- Shows how far a comparator's saddle has been swung to a thread's helix: 6.5° each way, readable by eye to half a degree.
- Distances count from the swing's pivot, heights from the underside of the focus slide, which does not swing.
- Focus slide: 14 thick, ends at 152. Its flat underside can carry the part.
- Saddle: swings on top of the slide, its sole at height 14. Its end face is at 235 and carries a plate, 1 thick and flush with the sole, that has a pointer line in the middle.
- Clamp screw: hangs below the slide at 136 and swings with the saddle. Its neck is Ø14; its head, Ø24, starts 8 below the slide.
- No working load. Oily hands wipe over it.
- One per machine, 200 machines a year.

The lines must lie next to a pointer on the saddle, yet the part has to hang on the slide below it. So a strip of 1.5 mm stainless steel 304 starts under the slide, steps up 13.5 mm past its end, and runs out 0.5 mm below the saddle's sole.

- **Lines:** 27, from −6.5° to +6.5°. They start at radius 235, just under the pointer's plate, where half a degree is 235 × π/360 = 2.05 mm. Half degrees are 6 mm long, whole ones 9, and 0 and ±5° are 12.
- **Notch:** 50 mm wide and 15 deep in the foot. The clamp's neck reaches 136 × sin 6.5° + 7 = 22.4 mm from the middle, so it passes. The head swings below the sheet.
- **Material:** stainless steel needs no paint, which would fill lines 0.3 mm deep.
- **Making:** the laser engraves and cuts the flat blank, its edges are broken, then the brake makes the step. Half a degree of error in one bend lifts the strip (235 − 158) × tan 0.5° = 0.7 mm at the saddle's end, more than the gap of 0.5 mm. So each strip is trued after bending, until its top lies 13 to 13.8 mm above the foot's top all along. Two M4 screws hold it.
- **Edges:** the laser leaves them sharp, and they would cut a hand that wipes over them. So a 0.3 mm chamfer runs round the outline on both faces, notch included, and is made before the strip is bent. The notch's mouth is rounded like the outer corners. The two screw holes need no chamfer, since the screws' heads and the slide cover them.

CAD program (CadQuery, mm):

```python
"""Helix scale. The swing's pivot is at x = y = 0, and the focus slide's underside at z = 134."""

import cadquery as cq

CLEAR = {3: 3.4, 4: 4.5, 5: 5.5, 6: 6.6, 8: 9, 10: 11}
TICK = 0.3  # width and depth of an engraved line
SKIN = 1.5
EDGE_BREAK = 0.3  # chamfer on the cut edges, which hands wipe over
SADDLE_Z, SADDLE_HALF = (148, 158), 235
SLIDE_Z = (134, SADDLE_Z[0])
HELIX = 6.5
HELIX_R = 136
HELIX_SCALE_Y, HELIX_SCALE_HALF, HELIX_STEP = (131, 158, 250), 38, 0.5  # foot, step and end; degrees from tick to tick
HELIX_SCALE_TOP = SADDLE_Z[0] - 0.5
HELIX_TICKS = [(90 + k * HELIX_STEP, 6 if k % 2 else 9 if k % 10 else 12)
               for k in range(-round(HELIX / HELIX_STEP), round(HELIX / HELIX_STEP) + 1)]
HELIX_SCALE_SCREWS = [(x, HELIX_SCALE_Y[0] + 7) for x in (-32, 32)]


def engrave(body, ticks):
    """Lines of a scale: each runs outwards at its angle, for its length."""
    for angle, length in ticks:
        line = (
            cq.Workplane("XY")
            .box(length, TICK, TICK, centered=(False, True, False))
            .translate((SADDLE_HALF, 0, HELIX_SCALE_TOP - TICK))
            .rotate((0, 0, 0), (0, 0, 1), angle)
        )
        body = body.cut(line)
    return body


(foot, step, end), low, high = HELIX_SCALE_Y, SLIDE_Z[0] - SKIN / 2, HELIX_SCALE_TOP - SKIN / 2
half = SKIN / 2

part = (
    cq.Workplane("YZ")
    .polyline([
        (foot, low - half), (step + half, low - half), (step + half, high - half), (end, high - half),
        (end, high + half), (step - half, high + half), (step - half, low + half), (foot, low + half),
    ])
    .close()
    .extrude(HELIX_SCALE_HALF, both=True)
)

# the inside radius of a bend is one thickness
for y, z, radius in (
    (step - half, low + half, SKIN),
    (step + half, low - half, 2 * SKIN),
    (step + half, high - half, SKIN),
    (step - half, high + half, 2 * SKIN),
):
    part = part.edges(cq.selectors.NearestToPointSelector((0, y, z))).fillet(radius)

# the clamp screw's neck swings here
clamp_gap = (
    cq.Workplane("XY", origin=(0, (HELIX_R + 10) / 2, low - SKIN))
    .rect(2 * 25, HELIX_R + 10)
    .extrude(2 * SKIN)
    .edges("|Z")
    .fillet(6)
)
part = part.cut(clamp_gap)

# with its corners and the notch's mouth rounded, each face's outline is one smooth loop, and the chamfer runs right round it
part = part.edges("|Z and (<Y or >Y)").fillet(4)
part = part.edges("|Y").chamfer(EDGE_BREAK)

screws = (
    cq.Workplane("XY", origin=(0, 0, low - SKIN))
    .pushPoints(HELIX_SCALE_SCREWS)
    .circle(CLEAR[4] / 2)
    .extrude(2 * SKIN)
)
part = part.cut(screws)

result = engrave(part, HELIX_TICKS)
```
